This part bolts a small servo motor to its machine and holds the front bearing. Measure from the mounting face, rearward positive. The machine wants a 60 mm square flange, a 50 h7 register 3 mm high and four M5 screws on a 70 mm circle, with their heads behind the flange.

The bearing is a 6202 (35 × 11), lying from 0 to 11. A spring plate, 46.5 across and 0.8 thick, clamps its outer ring from the front with three M2.5 screws on a 40.5 circle; the ring must stand 0.3 proud of the plate's seat. The rotor, 26 across, enters from the front. The frame starts at 14 with a 53 H7 bore 4 deep, and is held by four M3 screws at (−15.5, 26) and its quarter turns, reaching forward to 5.5. Cast coil ends, 49.6 across, begin at 13.

The bearing loads it with 387 N sideways and up to 174 N forward. 50,000 a year, indoors.

Flange, register, bearing seat and frame joint lie at different depths, and 50,000 a year pays for a die, so this is an A380 casting with 0.4 mm left on the faces that are turned. The spigot for the frame, 52.97 across and 3.6 high, is turned first. The bracket is then held on it while register, flange face and bearing seat are cut in one go, which keeps the shaft true to the machine.

The seat ends in a shoulder with a 30 mm hole, so the 26 mm rotor passes and the outer ring still has a stop. The plate sits in a 47 mm recess inside the register, its seat 0.3 behind the ring's face. Behind a flange 6 mm thick the corners are cut back to a 5.3 mm radius for the M5 heads. The M3 threads run 9.5 deep, and the screws fill 8.5 of that. Arc-shaped pockets, cored from behind between the plate's screws, take out the thick metal round the seat.

The model, in CadQuery:

```python
"""Front bracket."""

import math
import cadquery as cq

WIDTH = 60
FLANGE_T, FLANGE_R = 6, 4
PILOT_D, PILOT_H = 49.99, 3  # 50 h7, the mounting face of 60 mm servo motors
MOUNT_PCD, MOUNT_D = 70, 5.5  # four M5 screws
RECESS_R, RIB_R = 5.3, 2  # corner recesses for the screw heads, and their edges
FRAME_Z0 = 14
PORT_X, PORT_Y = 15.5, 26  # a rib on each side of each recess; one of each two takes a frame screw
LEAD_IN = 0.5
M3, M2_5 = (3, 0.5), (2.5, 0.45)  # size and pitch
FRAME_TAP_L = 9.5
FRAME_DRILL_L = 11
PLATE_TAP_L = 6
PLATE_DRILL_L = 7.5
STOCK = 0.4  # left on faces that are machined
CAST_R, ROOT_R = 1, 0.5  # inside corners
DRAFT_OUT, DRAFT_IN = 1.5, 4  # the dies' draft
FRONT_BORE_D = 53  # the frame's bore, H7
SPIGOT_PLAY = 0.03
SPIGOT_ID = 50
FRONT_SPIGOT_H = 3.6
FRONT_SPIGOT_D = FRONT_BORE_D - SPIGOT_PLAY
FRONT_SPIGOT_Z = FRAME_Z0 + FRONT_SPIGOT_H
PILOT_RECESS_D, FRONT_SHOULDER_D, FRONT_BOSS_Z = 47, 30, 12.5
POCKET_R, POCKET_W, POCKET_ARC, POCKET_Z = 22.4, 4, 96, 3  # cored between the bearing plate's screws
RIB_CORE_D, RIB_CORE_Z = 4, 4.5  # cored in the ribs that take no screw
FRONT_BEARING = (15, 21.4, 35, 11)  # 6202: bore, inner ring, outside, width
SEAT_PLAY = 0.01
PLATE_NIP = 0.3  # the ring, which may be 0.12 narrow, stands so far proud of the plate's seat
PLATE_PCD = 40.5
PLATE_ANGLES = (15, 135, 255)


def tan(degrees):
    return math.tan(math.radians(degrees))


def polar(radius, degrees):
    return radius * math.cos(math.radians(degrees)), radius * math.sin(math.radians(degrees))


def pinwheel(x, y):
    """A point and its three copies, a quarter turn apart."""
    return [(x, y), (-y, x), (-x, -y), (y, -x)]


COVER_PORTS, FRAME_PORTS = pinwheel(PORT_X, PORT_Y), pinwheel(-PORT_X, PORT_Y)
MOUNT_HOLES = pinwheel(*polar(MOUNT_PCD / 2, 45))
PLATE_SCREWS = [polar(PLATE_PCD / 2, angle) for angle in PLATE_ANGLES]


def revolved(*points):
    """A closed outline of (radius, z) points, revolved about z."""
    return cq.Workplane("XZ").polyline(points).close().revolve(360, (0, 0, 0), (0, 1, 0))


def flange_outline(z, inset):
    """The flange's rounded square."""
    side = WIDTH - 2 * FLANGE_R
    return cq.Workplane(origin=(0, 0, z)).rect(side, side).offset2D(FLANGE_R - inset).val()


def body_outline(z, inset):
    """The body's square section with its four corner recesses."""
    side = WIDTH / 2 - inset
    corner = MOUNT_HOLES[0][0] - RECESS_R - inset
    edge_r, recess_r = RIB_R - inset, RECESS_R + inset
    quarter = [
        (side, corner - edge_r), (side - edge_r, corner),
        (corner + recess_r, corner), (corner, corner + recess_r),
        (corner, side - edge_r), (corner - edge_r, side),
    ]
    outline = cq.Workplane(origin=(0, 0, z)).moveTo(side, edge_r - corner)
    for points in zip(*[pinwheel(x, y) for x, y in quarter]):
        for start, end in zip(points[::2], points[1::2]):
            outline = outline.lineTo(*start).tangentArcPoint(end, relative=False)
    return outline.close().val()


def drafted(outline, height):
    """An outline raised from z = 0, its sides leaning in by the draft angle."""
    wires = [outline(z, (z + STOCK) * tan(DRAFT_OUT)) for z in (0, height)]
    return cq.Workplane(obj=cq.Solid.makeLoft(wires, True))


def tapped_hole(size, pitch, thread_l, drill_l):
    """A blind thread from z = 0 down, with its tap drill's point."""
    core = (size - pitch) / 2
    return revolved(
        (0, 0), (size / 2, 0), (size / 2, -thread_l), (core, -thread_l),
        (core, -drill_l), (0, -drill_l - core * tan(20)))


def front_pocket(angle):
    """What the rear die cores out between two of the bearing plate's screws."""
    inner, outer = POCKET_R - POCKET_W / 2, POCKET_R + POCKET_W / 2
    start, end = angle - POCKET_ARC / 2, angle + POCKET_ARC / 2
    return (
        cq.Workplane(origin=(0, 0, FRONT_BOSS_Z))
        .moveTo(*polar(outer, start))
        .threePointArc(polar(outer, angle), polar(outer, end))
        .threePointArc(
            tuple(p + q for p, q in zip(polar(POCKET_R, end), polar(POCKET_W / 2, end + 90))),
            polar(inner, end))
        .threePointArc(polar(inner, angle), polar(inner, start))
        .threePointArc(
            tuple(p + q for p, q in zip(polar(POCKET_R, start), polar(POCKET_W / 2, start - 90))),
            polar(outer, start))
        .close()
        .extrude(POCKET_Z - FRONT_BOSS_Z, taper=DRAFT_IN)
        .faces("<Z").edges().fillet(CAST_R)
    )


seat, lean = (FRONT_BEARING[2] + SEAT_PLAY) / 2, tan(DRAFT_IN)

pilot = cq.Workplane().circle(PILOT_D / 2).extrude(-PILOT_H).faces("<Z").edges().chamfer(LEAD_IN)

# spigot: it centres the frame
spigot = (
    cq.Workplane(origin=(0, 0, FRAME_Z0))
    .circle(FRONT_SPIGOT_D / 2).extrude(FRONT_SPIGOT_H)
    .faces(">Z").edges().chamfer(LEAD_IN)
)

# shoulder bore and the room for the coil ends, as cast
coil_room = (
    revolved(
        (0, FRONT_BEARING[3] - STOCK), (FRONT_SHOULDER_D / 2 + 0.2, FRONT_BEARING[3] - STOCK),
        (FRONT_SHOULDER_D / 2, FRONT_BOSS_Z), (SPIGOT_ID / 2, FRONT_BOSS_Z),
        (SPIGOT_ID / 2 + (FRONT_SPIGOT_Z + STOCK - FRONT_BOSS_Z) * lean, FRONT_SPIGOT_Z + STOCK),
        (0, FRONT_SPIGOT_Z + STOCK))
    .edges("%CIRCLE")
    .filter(lambda e: abs(e.Center().z - FRONT_BOSS_Z) < 0.01 and e.radius() > seat)
    .fillet(ROOT_R)
)

# pilot recess and bearing seat
bearing_seat = revolved(
    (0, -PILOT_H), (PILOT_RECESS_D / 2, -PILOT_H), (PILOT_RECESS_D / 2, PLATE_NIP),
    (seat + LEAD_IN, PLATE_NIP), (seat, PLATE_NIP + LEAD_IN),
    (seat, FRONT_BEARING[3]), (0, FRONT_BEARING[3]))

bracket = (
    drafted(flange_outline, FLANGE_T)
    .union(drafted(body_outline, FRAME_Z0))
    .union(pilot)
    .union(spigot)
    .cut(coil_room)
    .cut(bearing_seat)
    .cut(cq.Workplane().pushPoints(MOUNT_HOLES).circle(MOUNT_D / 2).extrude(FLANGE_T))
)

for angle in PLATE_ANGLES:
    bracket = bracket.cut(front_pocket(angle + 60))

rib_core = cq.Workplane(obj=cq.Solid.makeCone(
    RIB_CORE_D / 2 - (FRAME_Z0 - RIB_CORE_Z) * lean, RIB_CORE_D / 2, FRAME_Z0 + STOCK - RIB_CORE_Z
)).faces("<Z").edges().fillet(ROOT_R)
for x, y in COVER_PORTS:
    bracket = bracket.cut(rib_core.translate((x, y, RIB_CORE_Z)))

frame_hole = tapped_hole(*M3, FRAME_TAP_L, FRAME_DRILL_L)
for x, y in FRAME_PORTS:
    bracket = bracket.cut(frame_hole.translate((x, y, FRAME_Z0)))

plate_hole = tapped_hole(*M2_5, PLATE_TAP_L, PLATE_DRILL_L).rotate((0, 0, 0), (1, 0, 0), 180)
for x, y in PLATE_SCREWS:
    bracket = bracket.cut(plate_hole.translate((x, y, PLATE_NIP)))

result = bracket
```
